Please design the piston and rod, in one piece, for the two cylinders that press and lift a press brake's ram. Zero is the gland's inner face, where the piston may bottom at full pressure.

- Cylinder: bore 200, closed 330 above zero. Stroke is 260.
- Piston seal 200 x 185 x 8, and two guide tapes 15 wide and 1.5 thick.
- Gland: bore 190.5, edge broken by 0.25, an oil notch 10 wide right across its inner face, and seals for a 190 rod. It is slipped on over the rod's lower end; its seal's free lip measures 187.2. The wiper ends 88 below zero.
- Ram: a round seat, 140 across, meets the rod 360 below zero when the piston is down. It has a pilot 49.9 x 5, and an M24 stud that reaches 50 into the rod.

Oil at 250 bar pushes down with 785 kN. The rod's outer end works in sheet-shop dust. We build 300 a year.

A 260 stroke in a 330 chamber leaves 70 for the head. The piece is turned from C45, which can be induction hardened. The 190 rod is hardened, ground and hard-chromed, because seals and dust rub on it.

The head is 199.5 across. That leaves 0.25 all round, so the two tapes touch the bore and the steel does not. The seal's groove lies between them.

When the piston bottoms, only a ring from 191 to 199 diameter, less the notch, carries it: 785,000 / 2,370 mm² = 331 MPa. This shoulder is therefore hardened too. The radius at its root is only 0.5, so that it clears the gland's broken edge.

The rod is 360 long. Its end tapers to 184 over 10 mm, which enters the 187.2 seal lip without cutting it. At full lift the full diameter still begins 2 mm below the wiper. The end has a 50 recess for the pilot and the M24 thread; an M16 thread in the head takes an eye bolt.

The model, in build123d:

```python
"""Piston. z = 0 lies 50 below the gland's inner face, and the piston is drawn 20 above that face: its shoulder is at z = 70."""

from typing import NamedTuple
from build123d import *

Z = Vector(0, 0, 1)
CUT = Mode.SUBTRACT


def rounds(starts, way, d, length, mode=Mode.ADD):
    """Round bosses, or holes, that run from each start along way."""
    with Locations(*[Plane(Vector(start), z_dir=way).location for start in starts]):
        Cylinder(d / 2, length, align=(Align.CENTER, Align.CENTER, Align.MIN), mode=mode)


def outline(plane, corners):
    """A sketch through corners (u, v), or (u, v, radius) where they are rounded."""
    with BuildSketch() as sketch:
        Polygon(*[corner[:2] for corner in corners], align=None)
        for u, v, radius in [corner for corner in corners if len(corner) == 3]:
            fillet(sketch.vertices().sort_by_distance((u, v, 0))[0], radius)
    return plane * sketch.sketch


def turned(profile, mode=Mode.ADD):
    """An outline (r, z) turned about Z."""
    revolve(outline(Plane.XZ, profile), Axis.Z, mode=mode)


PITCH = {4: 0.7, 5: 0.8, 6: 1, 8: 1.25, 10: 1.5, 12: 1.75, 16: 2, 20: 2.5, 24: 3, 30: 3.5}


class Bores(NamedTuple):
    """Like holes that take no screw of the machine. at: their mouths; way: into the piece."""
    d: float
    depth: float
    way: Vector
    at: list

    def side(self, side):
        flip = lambda v: Vector(side * v.X, v.Y, v.Z)
        return self._replace(way=flip(self.way), at=[flip(Vector(p)) for p in self.at])

    def places(self, depth=0):
        return [Plane(Vector(p) + self.way * depth, z_dir=-self.way).location for p in self.at]


def bores(*each):
    for holes in each:
        rounds(holes.at, holes.way, holes.d, holes.depth, CUT)


RAM_SHOULDER = 1620
RAM_DOWN = 20
CYLINDER_Z = 1950
BORE, ROD, PISTON_HIGH, ROD_LEAD, ROD_ROOT = 200, 190, 70, (3, 10), 0.5  # the lead-in: deep, long
GLAND_DEEP = 50
STOP_EDGE = 0.25
PISTON_Z = GLAND_DEEP + RAM_DOWN
JOINT_HIGH = 40
JOINT_PILOT = 50
JOINT_RECESS = 6
ROD_END = RAM_SHOULDER + JOINT_HIGH - CYLINDER_Z
STUD_D = 24
STUD_IN = 50
PISTON_EYE = Bores(16, 30, -Z, [(0, 0, PISTON_Z + PISTON_HIGH)])
PISTON_SEAL = (185, BORE + 2.2, 8, PISTON_Z + 31)  # the seal's bore, its outside before it is squeezed, height, z; its groove is cut with these
PISTON_BAND = (197, BORE, 15)
PISTON_BAND_Z = (PISTON_Z + 8, PISTON_Z + 47)


def groove(bore, outside, high, z):
    turned([(bore / 2, z), (outside / 2, z), (outside / 2, z + high), (bore / 2, z + high)], CUT)


head, top = BORE / 2 - 0.25, PISTON_Z + PISTON_HIGH
with BuildPart() as piston:
    turned([(0, ROD_END), (ROD / 2 - ROD_LEAD[0], ROD_END), (ROD / 2, ROD_END + ROD_LEAD[1]), (ROD / 2, PISTON_Z, ROD_ROOT), (head - STOP_EDGE, PISTON_Z), (head, PISTON_Z + STOP_EDGE), (head, top - 2), (head - 2, top), (0, top)])
    groove(*PISTON_SEAL)
    for z in PISTON_BAND_Z:
        groove(*PISTON_BAND, z)
    rounds([(0, 0, ROD_END)], Z, JOINT_PILOT, JOINT_RECESS, CUT)
    rounds([(0, 0, ROD_END)], Z, STUD_D, STUD_IN + 2 * PITCH[STUD_D], CUT)
    bores(PISTON_EYE)

result = piston.part
```
